The end modules of a wet process bench need straight members between two uprights whose facing sides are 1380 mm apart. Some lie in the floor, against side members 80 mm high; others carry the robot's track, between posts 40 mm deep, and have a steel pad 80 mm high and 15 mm thick welded along their front. The worst placed one takes 400 N down and 700 N forward at mid-length. Acid fumes reach them, and one design should serve every place: 96 a year.

One length has to serve as floor member and as track support, so I take box tube, 80 high and 40 deep with 3 mm walls. The height matches the side members and gives the track pad its full backing. The depth lies flush with the posts.

The forward load bends the tube across its shallow side: 700 × 1380 / 4 / 9000 = 27 MPa. The downward load adds 10 MPa, far below the 235 MPa yield of S235. Stiffness matters more. At mid-length the bare tube gives 0.25 mm if its ends are held square, and 1 mm if they are free to turn; the welded pad stiffens it further.

Sawing square to 1380 is the only operation. There are no holes, so welding closes the ends and keeps fumes out. It is powder-coated with the frame.

The model, in build123d:

```python
"""Port beam."""

from build123d import *

CUT = Mode.SUBTRACT
PORT_W, PROCESS_W, DRYER_W = 1470, 1490, 890
SKIN = 10
FRAME_W = {"Port": PORT_W - SKIN, "Process": PROCESS_W, "Dryer": DRYER_W}
TUBE = 40
TUBE_WALL = 3
TUBE_R = 4
BEAM_H = 80


def span(kind):
    """The clear width between a module's posts."""
    return FRAME_W[kind] - 2 * TUBE


length = span("Port")
h = BEAM_H
w = TUBE

with BuildPart() as piece:
    with BuildSketch():
        RectangleRounded(w, h, TUBE_R)
        RectangleRounded(w - 2 * TUBE_WALL, h - 2 * TUBE_WALL, TUBE_R - TUBE_WALL, mode=CUT)
    extrude(amount=length)

result = piece.part
```
